A chain tries to pull a robot's wheel motor down onto its axle, and the motor's sheet-metal tray needs a prop against that. The datum is the steering axis at ground level, with x towards the motor.

The prop stands on a steel plate whose top is at z = 171, centred on x = 16, y = -148. It ends under the tray at z = 281, centred on x = 86, same y. Both neighbours are mild steel and belong to one welded fork.

The chain runs in the plane y = -175 and leans 22° from upright, the same way as the prop. It pulls with 960 N in steady work and 1,570 N at peak. Its inner side reaches y = -168, and a pipe boss on the plate reaches y = -127, so the prop has to stand between them. Mud and stones are usual. Eight a year.

I have 41 mm between chain and boss, and both ends get welded to mild steel. A 20 x 20 x 2 mm square tube in S235 fits with about 10 mm to spare on each side, and its flat faces are easy to weld.

The ends are 70 mm apart sideways and 110 mm in height, so the tube leans 32.5° and is 130 mm long on its axis. Both ends are sawn at that angle, parallel to each other, and sit flat on plate and tray.

If it takes the whole peak pull, the direct stress is about 12 MPa. The chain runs 27 mm beside the tube's axis, which adds 1,570 × 27 / 693 mm³ = 61 MPa. The welded ends bend it further. I estimate 137 MPa in all, still to be tested, against a yield of 235 MPa. It is painted with the finished fork.

The model, in CadQuery:

```python
"""Chain strut, drawn upright with its middle at the origin. In the fork it leans 32.5 degrees towards +x, with its middle at x = 51, y = -148, z = 226."""

import math
import cadquery as cq

TYRE_D = 270
AXLE_Z = TYRE_D / 2
AXLE_BLOCK_HEIGHT = 28
HUB_PLATE = 8
HUB_PLATE_TOP = AXLE_Z + AXLE_BLOCK_HEIGHT + HUB_PLATE
TRAY_TOP = 284
TRAY_SHEET = 3
TRAY_POST = (20, 2, 143)  # square, wall, length; the chain strut is of the same tube
STRUT_X = (16, 86)
STRUT_RISE = TRAY_TOP - TRAY_SHEET - HUB_PLATE_TOP
STRUT_LEAN = math.degrees(math.atan2(STRUT_X[1] - STRUT_X[0], STRUT_RISE))
STRUT_LENGTH = STRUT_RISE / math.cos(math.radians(STRUT_LEAN))


def square_tube(side, wall, z0, z1, formed=True):
    """A formed steel tube has round corners, an extruded one sharp ones."""
    base = cq.Workplane("XY", origin=(0, 0, z0))
    outer = base.rect(side, side).extrude(z1 - z0)
    bore = base.rect(side - 2 * wall, side - 2 * wall).extrude(z1 - z0)
    if formed:
        outer = outer.edges("|Z").fillet(2 * wall)
        bore = bore.edges("|Z").fillet(wall)
    return outer.cut(bore)


# the mitred ends, seen from the side: a parallelogram wider than the tube
side = TRAY_POST[0]
slant = side * math.tan(math.radians(STRUT_LEAN))
mitre = (
    cq.Workplane("XZ")
    .polyline([
        (-side, -STRUT_LENGTH / 2 - slant),
        (side, -STRUT_LENGTH / 2 + slant),
        (side, STRUT_LENGTH / 2 + slant),
        (-side, STRUT_LENGTH / 2 - slant),
    ])
    .close()
    .extrude(side, both=True)
)

# at the chain's peak pull it sees 137 MPa, and the weld between the tray and the fork's pipe elbow 94
strut = square_tube(*TRAY_POST[:2], -STRUT_LENGTH, STRUT_LENGTH).intersect(mitre)

result = strut
```
